Design the body of a two-wire signal terminal on the front of a DIN rail power supply; 30,000 are needed a year.

- Wires: up to 1.5 mm², stripped 8 mm, pushed in by hand. The entries are 5.2 mm apart, one above the other. Datum: their common plane and the body's front face.
- Beside each entry, 4 mm from the datum plane, a 2.5 mm blade reaches the clamp.
- The main board lies parallel to the wires, 4.6 mm from the datum plane on the other side.
- The panel is 2 mm thick and starts 0.5 mm behind the front face. Its opening is 12.6 mm high and reaches 4.6 mm toward the board and 9.9 mm away. The panel takes the pull on a wire.
- Each pole holds a spring in a copper channel, 4.1 × 14.7 mm, loaded from behind. The wire's contact face is 0.9 mm boardward of the datum.
- A 1 × 0.6 mm pin runs from each channel into the board, 15–16 mm behind the front face, its centre 2.1 mm above that of the entry. The pins take any push.
- A cover with 1.5 mm plugs shuts the back at 16 mm.

Pulls must end in the panel and pushes in the solder pins, so the body has a stop for each. Behind the panel it widens by 4.6 mm on the side away from the board, and this shoulder bears on the panel when a wire is pulled. For pushes, two slots in the rear edge have floors that rest on the pins right beside the board, where the pins bend least.

It is moulded in flame-retardant PA6, since it encloses the contacts. Chambers and slots open to the back and the entries to the front, so the tool needs no slides. The chambers are 4.3 mm wide where the channels start, and the draft thins the wall between them from 0.9 to 0.7 mm.

Each entry narrows from 3.7 to 3.4 mm, then in a 1 mm cone to 2.4 mm. The cone is offset so that its edge meets the contact face and the wire does not catch on the copper. A wire stopped by the plug has its insulation end 6.5 mm deep, still in the wide part.

The release holes, 3.4 × 2.3 mm, admit the blade.

CAD program (build123d, mm):

```python
"""Alarm housing. The origin lies midway between the entries, on the datum plane and the front face; x points up, y toward the main board, z into the body."""

from collections import namedtuple
from math import cos, radians, tan
from build123d import *

PANEL_T = 2
PLAY = 0.1
DRAFT = 0.6
Clamp = namedtuple("Clamp", "room span funnel throat bore bar_t bar_r pins pin_w spring_t bow swing")
MEDIUM = Clamp(4.2, 18, 11.2, 1.2, 3, 0.6, 0.5, (-1, -10), 1.2, 0.55, 3.2, 19.5)  # 0.75 to 2.5 mm2 stripped 10, collared ferrules to 1.5 mm2
SMALL = MEDIUM._replace(span=13.5, funnel=8.4, throat=0.9, bore=2.4, pins=(-1,), pin_w=1, spring_t=0.4, bow=2.4)  # to 1.5 mm2 stripped 8
Block = namedtuple("Block", "poles pitch width above below proud depth mouth release release_y clamp")
ALARM = Block(2, 5.2, 12, 4.3, 9.6, 0.5, 16, (3.7, 3.7), (3.4, 2.3), 4, SMALL)
FACE_T, CELL_T, BACK_T, PLUG_H, SILL_T, CONE_L = 1.5, 1, 1.3, 1.5, 0.7, 1
SLOPE = 60
CUT = Mode.SUBTRACT


def outline(corners):
    """A face from corners (u, v), or (u, v, radius) where they are rounded."""
    with BuildSketch() as sketch:
        Polygon(*[c[:2] for c in corners], align=None)
        for u, v, r in (c for c in corners if len(c) == 3):
            fillet(sketch.vertices().sort_by_distance((u, v))[0], r)
    return sketch.sketch


def poles(block):
    return [(k - (block.poles - 1) / 2) * block.pitch for k in range(block.poles)]


def shoulder(block):
    """Where (z) a block widens behind the panel, on which it bears when a wire is pulled."""
    return block.proud + PANEL_T + PLAY


def sill(block):
    return -block.release_y - block.release[1] / 2 - SILL_T


def cage(c):
    """A current bar's outer faces: the free edges of its flanges and its web (x), under the spring and over the wire (y)."""
    web = (c.room + c.bar_t) / 2
    return web - c.room + PLAY, web, c.throat - c.span - c.bar_t, c.throat + c.bar_t


def spring_width(c):
    return c.room - PLAY - c.bar_t - 0.6 * c.bar_r


def bow(block):
    """Centre (y, z) of a clamp spring's bow."""
    c = block.clamp
    return c.throat - c.span + c.bow, shoulder(block) + CELL_T + c.bow


def chambers(block):
    """The rooms for springs and bars, open to the back; the funnels end just before the springs' legs."""
    c, (y, z), slant = block.clamp, bow(block), tan(radians(SLOPE))
    leg_y = y + (c.bow + PLAY) / cos(radians(SLOPE))
    nose, inner = z - c.bow, CELL_T - block.below
    with BuildPart() as rooms:
        with BuildSketch(Plane.XY.offset(FACE_T)):
            with Locations(*[(x + c.bar_t / 2, c.throat - c.span / 2) for x in poles(block)]):
                Rectangle(c.room, c.span + 2 * c.bar_t)
        extrude(amount=block.depth - FACE_T, taper=-DRAFT)
        with BuildSketch(Plane.YZ):
            add(outline([(block.above, 0), (block.above, c.funnel), (leg_y + (c.funnel - z) * slant, c.funnel), (sill(block), z + (sill(block) - leg_y) / slant),
                         (sill(block) - 0.2, FACE_T), (inner + 0.1, FACE_T), (inner, nose), (-2 * c.span, nose), (-2 * c.span, 0)]))
        extrude(amount=block.width, both=True, mode=CUT)
        with BuildSketch(Plane.XY.offset(z)):  # a ledge ahead of each bar guides the bow
            with Locations(*[(x + cage(c)[0] + spring_width(c) + PLAY, 0) for x in poles(block)]):
                Rectangle(2 * c.bar_t, 3 * c.span, align=(Align.MIN, Align.CENTER))
        extrude(amount=-z, taper=-DRAFT, mode=CUT)
    return rooms.part


def block_plan(block, grown=0):
    """A block's outline behind the panel."""
    low = cage(block.clamp)[2] - CELL_T
    with BuildSketch() as plan, Locations((0, (block.above + low) / 2)):
        RectangleRounded(block.width + 2 * grown, block.above - low + 2 * grown, 0.3 + grown)
    return plan.sketch


def housing(block):
    c, (wide, high) = block.clamp, block.mouth
    straight, step = high - wide, shoulder(block)
    funnel = [(0, 0, wide), (0, c.funnel - CONE_L, wide - 0.3), (c.throat - (c.bore + straight) / 2, c.funnel, c.bore)]
    with BuildPart() as body:
        with BuildSketch():
            add(block_plan(block))
        extrude(amount=block.depth, taper=-DRAFT)
        with BuildSketch(Plane.YZ):
            add(outline([(-block.below, 0), (-block.below - step * tan(radians(DRAFT)), step), (-2 * c.span, step), (-2 * c.span, 0)]))
        extrude(amount=block.width, both=True, mode=CUT)
        add(chambers(block), mode=CUT)
        for x in poles(block):
            for y, z, size in funnel:  # it takes the wire's insulation, and its cone leads the wire onto the bar
                with BuildSketch(Plane.XY.offset(z)), Locations((x, y)):
                    SlotCenterToCenter(straight, size, rotation=90) if straight else Circle(size / 2)
            loft(ruled=True, mode=CUT)
        with BuildSketch(), Locations(*[(x, -block.release_y) for x in poles(block)]):
            Rectangle(*block.release)
        extrude(amount=c.funnel, taper=DRAFT, mode=CUT)
    return body.part


def pin_slots(block):
    """Where the bars' pins pass: through the back, or sideways out of the alarm block."""
    c = block.clamp
    size = (block.below, PLUG_H) if block is ALARM else (c.pin_w + 2 * PLAY, PLUG_H + BACK_T)
    with BuildPart() as slots:
        with Locations(*[(x + c.room / 2, y - c.pin_w / 2 - PLAY, block.depth - PLUG_H) for x in poles(block) for y in c.pins]):
            Box(c.bar_t + 0.5, *size, align=(Align.CENTER, Align.MIN, Align.MIN))
    return slots.part


with BuildPart() as body:
    add(housing(ALARM))
    with Locations((0, 0, PLUG_H - SMALL.pin_w)):  # when the block is pushed, the slots' floors bear on the pins next to the board
        add(pin_slots(ALARM), mode=CUT)

result = body.part
```
